On a drone with pull-off wings, the right elevon's servo stays in the body. This part couples the two without tools or plugs.

Datum: the hinge line at the wing joint; u outboard along it, v aft, w up, in mm.
- Servo spline: 4.8 mm, 21 teeth, on the hinge line, from u = -8 to -5, with an M2 thread in its end. Stall torque 0.25 N m.
- The body's foam ends at u = -4, with a 9.2 mm hole round the spline.
- The elevon's end is capped in nylon: top w = 5.3 - 0.082v, underside w = -9.9 + 0.062v. Its edge passes (u, v) = (0.9, -1.7), (4.5, 12.4) and (11.1, 26.6). It may be gripped out to u = 27 near the hinge, and to u = 18 at v = 22. The cap begins at v = 3.5 on top and at v = 9 underneath, so that it clears the wing ahead of it as the elevon turns 25° each way.
- The wing slides on at 15° to the hinge line.
- With the wing off, the part may take a 30 N knock fore or aft.

Yearly need: 5,000.

The elevon has to slide in sideways and then turn without slack, which suggests an open channel on the servo's shaft. Glass-filled nylon, injection moulded, gives it stiffness at 2 mm jaw thickness, which the draft thins to 1.6 mm at the tips.

The channel follows the elevon's wedge. At u = 5.5 it is 0.04 mm tighter on each face than the nylon cap, and it opens by 0.6° toward the mouth. So the wing starts freely, and the grip comes only in the last few millimetres. The jaws reach u = 27, each with two fingers and a rounded notch between them.

An 8 mm hub takes 2.5 mm of the spline. At stall the teeth bear 250 / 2.3 = 110 N on about 13 mm², or 8 MPa. An M2 screw clamps a 1.4 mm floor against the shaft's end.

A web as high as the channel ties it to the hub. The 30 N knock is the hardest case: I estimate 82 MPa of about 110, which needs a test. The back stands at u = -3.2, clear of the foam.

CAD program (FreeCAD, mm):

```python
"""Right paddle: the left one, mirrored. x = -u (it runs inboard), y = v, z = w."""

import math
import FreeCAD as App
import Part
from FreeCAD import Vector

YZ = App.Placement(Vector(0, 0, 0), App.Rotation(Vector(1, 1, 1), 120))  # x to y, y to z, z to x
DRAFT = 0.6


def outline(*points):
    """A closed outline with a corner at each point."""
    return Part.Face(Part.makePolygon([Vector(*p) for p in (*points, points[0])]))


def prism(face, low, high):
    return face.translated(Vector(0, 0, low)).extrude(Vector(0, 0, high - low))


def taper(face, base, tip, angle=DRAFT):
    """The face at height `base`, drawn to height `tip` with draft; a negative angle widens it."""
    wire = face.OuterWire
    slim = wire.makeOffset2D(-abs(tip - base) * math.tan(math.radians(angle)), 2).Wires[0]
    return Part.makeLoft([wire.translated(Vector(0, 0, base)), slim.translated(Vector(0, 0, tip))], True, True)


def peg(d, base, tip, angle=DRAFT):
    """A round boss or core pin with draft along the hinge, of diameter d at its base."""
    long = abs(tip - base)
    return Part.makeCone(d / 2, d / 2 - long * math.tan(math.radians(angle)), long, Vector(base, 0, 0), Vector(tip - base, 0, 0))


def beside(points, gap):
    """The run of points moved to its left by gap."""
    ways = [Vector(*b) - Vector(*a) for a, b in zip([points[0], *points[:-1]], [*points[1:], points[-1]])]
    return [(x - gap * w.y / w.Length, y + gap * w.x / w.Length) for (x, y), w in zip(points, ways)]


ELEVON_ROOT = [(2, -2), (5.5, 12), (12, 26), (28, 47), (49, 63), (72, 70)]  # u, v
WEDGE_TOP, WEDGE_UNDER = (4.2, -0.082), (-8.8, 0.062)  # the elevon's faces under its nylon cap (the stiffener): w at the hinge, slope
STIFFENER_WALL = 1.1
JAW_U, JAW_V = 27, (3.5, 9, 21)  # the paddle's reach; where its upper and lower jaw begin, and where they end


def wedge(grow, flare=0.0):
    """The elevon's root as a wedge, grown on both faces; flare opens it along the hinge."""
    (top, fall), (under, rise), ends = WEDGE_TOP, WEDGE_UNDER, []
    for u in (-20, 90):
        out = grow + (u - ELEVON_ROOT[1][0]) * math.tan(math.radians(flare))
        points = [Vector(u, v, top + fall * v + out) for v in (-10, 80)] + [Vector(u, v, under + rise * v - out) for v in (80, -10)]
        ends.append(Part.makePolygon(points + points[:1]))
    return Part.makeLoft(ends, True, True)


def elevon_root(gap):
    """All that lies outboard of the elevon's rounded root, moved inboard by gap."""
    edge = beside(ELEVON_ROOT, gap)
    curve = Part.BSplineCurve()
    curve.interpolate([Vector(*p) for p in edge])
    corners = [edge[-1], (edge[-1][0] + 30, edge[-1][1] + 5), (480, 120), (480, edge[0][1]), edge[0]]
    lines = [Part.LineSegment(Vector(*a), Vector(*b)).toShape() for a, b in zip(corners, corners[1:])]
    return prism(Part.Face(Part.Wire([curve.toShape(), *lines])), -30, 30)


SPLINE_D = 4.8
SPLINE_TEETH = 21
SPLINE_TOP_U = -5
PADDLE_HUB_D, PADDLE_HUB_U, PADDLE_FLOOR, JAW_THICK = 8, (-7.5, -1.5), 1.4, 2
PADDLE_BACK = [(-3.2, JAW_V[0] - 1), (-3.2, 7), (2.8, 14), (6, JAW_V[2])]  # u, v
PADDLE_WEB = [(-2, 3.2), (JAW_V[0], 7.1), (9, 6.7), (JAW_V[1], -10.9), (6.5, -10.9), (0, -3.4)]  # v, w
PADDLE_FACE = [(-1.5, -4), (-1.3, -2), (-0.5, 1.2), (0.9, 2.6), (0.9, 7), (4, 10.4)]  # u, v
PADDLE_FORK = [(16, JAW_V[2] - 0.4), (17.5, 18), (9.5, 14.5), (23, 11), (26, 9), (JAW_U, 6.5), (JAW_U, JAW_V[0] + 0.5)]
PADDLE_ROUND = 0.8  # in the notch between each jaw's two fingers


def spline_section():
    radii = (SPLINE_D / 2, SPLINE_D / 2 - 0.25)
    angles = [math.pi * k / SPLINE_TEETH for k in range(2 * SPLINE_TEETH)]
    return outline(*((radii[k % 2] * math.cos(a), radii[k % 2] * math.sin(a)) for k, a in enumerate(angles)))


def make_left_paddle():
    """A channel on the servo's spline; the elevon slides into it as the wing is pushed on. Built on the hinge's axes.
    The servo's stall gives 19 MPa in it, and a knock of 30 N along the flight on a jaw's tip 82, of the 110 that it bears."""
    back = PADDLE_BACK[0][0]
    plan = prism(outline(*PADDLE_BACK, *PADDLE_FORK, (JAW_U / 2, PADDLE_BACK[0][1])), -20, 20)
    notch = Vector(*PADDLE_FORK[2])
    plan = plan.makeFillet(PADDLE_ROUND, [e for e in plan.Edges if e.CenterOfMass.distanceToPoint(notch) < 0.01])

    slant = []
    for u, k in ((-10, 0), (40, 0.6)):
        points = [Vector(u, v + k, w) for v, w in ((-9, 20), (JAW_V[0] + 1, 20), (PADDLE_BACK[0][1], 0), (JAW_V[1] + 4, -20), (-9, -20))]
        slant.append(Part.makePolygon(points + points[:1]))

    hollow = elevon_root(STIFFENER_WALL + 0.1).fuse(prism(outline(*PADDLE_FACE, (PADDLE_FACE[-1][0], PADDLE_FACE[0][1])), -30, 30))
    web = taper(outline(*PADDLE_WEB), back, PADDLE_FACE[-1][0]).transformed(YZ.toMatrix())
    web = web.common(prism(outline((back, PADDLE_FACE[0][1]), *PADDLE_BACK[1:3], *PADDLE_FACE[::-1]), -30, 30))

    paddle = wedge(STIFFENER_WALL + JAW_THICK, -DRAFT).common(plan)
    paddle = paddle.cut(wedge(STIFFENER_WALL - 0.04, DRAFT).common(hollow))
    paddle = paddle.cut(Part.makeLoft(slant, True, True))
    paddle = paddle.multiFuse([web, *(peg(PADDLE_HUB_D, back, u) for u in PADDLE_HUB_U)]).removeSplitter()
    paddle = paddle.cut(prism(spline_section(), PADDLE_HUB_U[0], SPLINE_TOP_U).transformed(YZ.toMatrix()))
    paddle = paddle.cut(Part.makeCylinder(2.2 / 2, 9, Vector(-9, 0, 0), Vector(1, 0, 0)))
    return paddle.cut(peg(4.3, SPLINE_TOP_U + PADDLE_FLOOR, 3, -DRAFT))


piece = make_left_paddle()

result = piece.mirror(Vector(0, 0, 0), Vector(1, 0, 0))
Part.show(result)
```
